At the elbow of a robot arm, this fitting ends the upper arm and carries the forearm's pivot. Datum: pivot axis and the arm's middle plane.

- Tube: 25 mm deep in the arm's plane, 30 mm wide, 2 mm wall, ending 59 mm from the pivot. It is bonded, and secured by M5 screws through its upper and lower walls 20 mm from its end.
- Pivot: two dry flanged bushes, 17 mm outside, 8 mm long, flanges 23 × 1 mm, in a fork slot 20.3 mm wide.
- The fork is open for 24 mm round the pivot, and further only where a narrow neck swings.
- The fork's tail reaches 85 mm behind the pivot and tapers from 30 to 20 mm depth. With the arm stretched to 150° between links, it lies 30° from the upper arm.
- Sideways moment when the arm is knocked: 55 Nm.
- One piece a year, for outdoor service.

A knock from the side decides this part, since the pivot itself passes no moment in the arm's plane.

The fork's slot, less two flanges and running play, leaves a tongue 18 mm thick. The eye is 28 mm across round the 17 mm bush seat. At 55 Nm its two 5.5 mm walls see about 93 MPa, and the 20 mm deep neck about 51 MPa. 6061-T6 takes both. The bushes enter from either face, as far apart as the thickness allows, and their flanges serve as thrust faces.

The full 25 × 30 mm section begins only 47 mm from the pivot. At 45 mm its corner would meet the fork's tail at 150°. Blends of 12 mm at the eye and 6 mm at the collar join the neck.

A plug of 20.7 × 25.7 mm, 40 mm long, enters the tube with room for adhesive and has one M5 cross thread. The piece is milled from the block, the seat reamed, and the outside powder coated, with the plug, the seat and both faces of the eye masked: the adhesive needs bare metal, and a coat under the flanges would take up most of the running play, which is 0.2 mm once the pivot's bolt has drawn the fork's cheeks onto its 20.2 mm sleeve.

CAD program (CadQuery, mm):

```python
"""Elbow tongue."""

import math
import cadquery as cq

UPPER_TUBE = (25, 30)
TUBE_WALL = 2
PLUG_PLAY = 0.3
TONGUE_SEAM = 59
TONGUE_COLLAR = 47
PLUG = 40
PLUG_SCREW_AT = 20
TONGUE_T = 18
TONGUE_NECK = 20
TONGUE_R = 14
ELBOW_PIVOT = (8, 15, 17)
LEAD_IN = 0.4


def seat(part, face, d):
    """A fitted bore with its lead-in."""
    return part.faces(face).workplane(origin=(0, 0, 0)).cskHole(d, d + 2 * LEAD_IN, 90)


def plug_size(tube):
    return [size - 2 * TUBE_WALL - PLUG_PLAY for size in tube]


def plug(seam, length, tube, screws):
    """The end of a fitting that goes into a tube, with its lead-in and its cross threads."""
    end = (
        cq.Workplane("YZ", origin=(seam, 0, 0))
        .rect(*plug_size(tube))
        .extrude(length)
        .faces(">X" if length > 0 else "<X")
        .edges()
        .chamfer(0.8)
    )
    threads = (
        cq.Workplane("XZ")
        .pushPoints([(seam + math.copysign(x, length), 0) for x in screws])
        .circle(5 / 2)
        .extrude(tube[0], both=True)
    )
    return end.cut(threads)


blend, neck = 6, TONGUE_NECK / 2
run = math.sqrt(blend**2 - (neck + blend - UPPER_TUBE[0] / 2) ** 2)
half_turn = math.asin(run / blend) / 2
mid_x = run - TONGUE_COLLAR - blend * math.sin(half_turn)
mid_y = neck + blend - blend * math.cos(half_turn)

tongue = (
    cq.Workplane("XY")
    .moveTo(0, -neck)
    .lineTo(run - TONGUE_COLLAR, -neck)
    .threePointArc((mid_x, -mid_y), (-TONGUE_COLLAR, -UPPER_TUBE[0] / 2))
    .lineTo(-TONGUE_COLLAR, UPPER_TUBE[0] / 2)
    .threePointArc((mid_x, mid_y), (run - TONGUE_COLLAR, neck))
    .lineTo(0, neck)
    .close()
    .extrude(TONGUE_T / 2, both=True)
    .union(cq.Workplane("XY").circle(TONGUE_R).extrude(TONGUE_T / 2, both=True))
    .edges("|Z")
    .edges(cq.selectors.BoxSelector((-TONGUE_R, -TONGUE_R, -TONGUE_T), (-1, TONGUE_R, TONGUE_T)))
    .fillet(2 * blend)
)
for face in (">Z", "<Z"):
    tongue = seat(tongue, face, ELBOW_PIVOT[2])

collar = cq.Workplane("XY", origin=(-TONGUE_SEAM, 0, 0)).box(
    TONGUE_SEAM - TONGUE_COLLAR, *UPPER_TUBE, centered=(False, True, True)
)
tongue = tongue.union(collar).union(plug(-TONGUE_SEAM, -PLUG, UPPER_TUBE, [PLUG_SCREW_AT]))

result = tongue
```
